- Moving plate of a motor's holding brake. Springs push it on the friction disc; a magnet draws it back by 0.2 mm, or 0.3 when worn.
- Datum: the shaft's axis, with 0° toward a lead chute that starts 46.15 mm off it at this plate.
- Magnet: ring poles of 39 to 64 and 88 to 109 diameter; about 1,000 N of pull wanted.
- Six springs, 8 across, on a 51 circle, 820 N together.
- Disc rubs between 64 and 89. A hub, 51 across, ends level with the disc's rear face, and its leaf springs stand 0.3 mm past it. Both need 1.5 mm of air.
- Circlip on the shaft: 38.6 across.
- Fixed bore of the motor's rear box, round the plate: 109.
- Three fixed posts, 7 across, on a 97 circle at 60°, 180°, 300°, guide it and take 12.5 N m. Their length can suit this plate.
- 3,000 a year.

The flux decides the thickness. A pull of 1,000 N over these poles needs about 1.6 mWb, and all of it crosses the plate at the inner pole's edge, radius 32. With 5.8 mm of S235 that section is 1,170 mm², so the steel works at about 1.4 T, short of saturation.

I cut the outline by laser: 108 across, with a flat at 45.5. Three slots, 7.3 wide and open at the rim, slide on the posts with 0.3 of play, and each takes 86 N from the torque.

The chute sets the flat. At 46 it would have 0.15 mm on the magnet's side, and the play lets the plate shift 0.15 that way, so it could rub the chute that holds the leads. At 45.5 it has 0.65, and 0.5 is left after the shift; the disc ends at radius 44.5, so it keeps its whole face.

The bore is 42. It clears the circlip by 1.7 and still backs the springs, which start at radius 21.5. On the disc's side I turn a relief of 54, 2 deep, so the hub stays clear as the lining wears. It lies inside radius 27, away from the critical section. Grinding both faces holds the thickness, on which the gap depends.

The part in CadQuery (millimetres):

```python
"""Armature."""

import cadquery as cq

BRAKE_D = 108
BRAKE_FLAT = 45.5  # stays off the lead chute, whatever the play on the posts
ARMATURE_T = 5.8
ARMATURE_BORE, ARMATURE_RELIEF_D, ARMATURE_RELIEF_H = 42, 54, 2  # the relief clears the hub and its leaf springs, whatever the wear
SPACER_PCD = 97
SPACER_SLOT = 7.3


def brake_outline(bore):
    """Round, with a flat that lets the motor's leads pass."""
    return (
        cq.Sketch()
        .circle(BRAKE_D / 2)
        .push([(BRAKE_FLAT + BRAKE_D / 2, 0)])
        .rect(BRAKE_D, BRAKE_D, mode="s")
        .reset()
        .circle(bore / 2, mode="s")
    )


ARMATURE_RELIEF = (
    cq.Workplane("XY", origin=(0, 0, ARMATURE_T))
    .circle(ARMATURE_RELIEF_D / 2)
    .extrude(-ARMATURE_RELIEF_H)
)

armature = (
    cq.Workplane("XY")
    .placeSketch(brake_outline(ARMATURE_BORE))
    .extrude(ARMATURE_T)
    .cut(ARMATURE_RELIEF)
)

slots = (
    cq.Workplane("XY")
    .polarArray(SPACER_PCD / 2 + 5, 60, 360, 3)  # it slides on the spacers
    .slot2D(10 + SPACER_SLOT, SPACER_SLOT)
    .extrude(ARMATURE_T)
)

result = armature.cut(slots)
```
